A peristaltic pump's gearmotor and head must stand off a flat chassis, with the motor between them. With the pump's axis on the chassis as datum, M4 nuts in the chassis lie at x ±57, y ±19 mm. The gearmotor is 32 mm across and reaches 74 mm back from its mounting face, which has a 16 mm pilot, 4 mm high, and four M3 holes on a 26 mm circle, at 45° to x and y. The pump housing, 84 mm wide along x, sits on the other side, is centred by the same pilot and stands 38 mm high with its cover screws. The box's lid is 127.5 mm above the chassis. In use the chassis is vertical and the 0.4 kg of pump and motor weigh along y; torque peaks at 0.29 N m. A plug leaves the motor's tail along y. Output is 200 a year.

A hat folded from one strip of 2 mm aluminium does this without a weld, and laser cutting needs no tool at 200 a year. Its top is 82 mm above the chassis. That leaves 80 mm beneath for the 74 mm motor, and the pump ends 7.5 mm below the lid.

The legs stand 84 mm apart at x, so both y sides are open for the plug. They are 56 mm wide along y, the direction of the weight: 4 N at 82 mm stresses them by well under 1 MPa. The 20 mm feet put the screws 13 mm outside the legs, clear of the bends and within a driver's reach.

The centre hole is 16.4 mm, loose on the pilot, so the pilot's projecting end centres the housing. The 4.8 mm foot holes take up folding error.

The model, in build123d:

```python
"""Pump bracket."""

from build123d import *

SHEET = 2
FOOT_HOLE = 4.8
BRACKET_H = 82
BRACKET_IN = 84
BRACKET_W = 56
BRACKET_FOOT = 20
BRACKET_SCREW_X, BRACKET_SCREW_Y = 57, 19
PILOT_D = 16
MOTOR_PCD = 26


def mirrored(xs, ys):
    """Every (x, y) with its images in the other three quadrants."""
    return [(i * x, j * y) for x in xs for y in ys for i in (-1, 1) for j in (-1, 1)]


MOTOR_SCREWS = [p.position for p in PolarLocations(MOTOR_PCD / 2, 4, 45)]


def folded(path, t):
    """The section of a strip whose middle follows path, bent at an inner radius of one thickness."""
    with BuildSketch() as section:
        with BuildLine() as middle:
            FilletPolyline(*path, radius=1.5 * t)
        trace(middle.line, line_width=t)
    return section.sketch


def hat(inside, high, foot, t):
    leg, toe = inside / 2 + t / 2, inside / 2 + t + foot
    return folded([(-toe, t / 2), (-leg, t / 2), (-leg, high - t / 2), (leg, high - t / 2), (leg, t / 2), (toe, t / 2)], t)


with BuildPart() as bracket:
    with BuildSketch(Plane.XZ):
        add(hat(BRACKET_IN, BRACKET_H, BRACKET_FOOT, SHEET))
    extrude(amount=BRACKET_W / 2, both=True)
    Hole(PILOT_D / 2 + 0.2)
    with Locations(*MOTOR_SCREWS):
        Hole(1.7)
    with Locations(*mirrored([BRACKET_SCREW_X], [BRACKET_SCREW_Y])):
        Hole(FOOT_HOLE / 2)

result = bracket.part
```
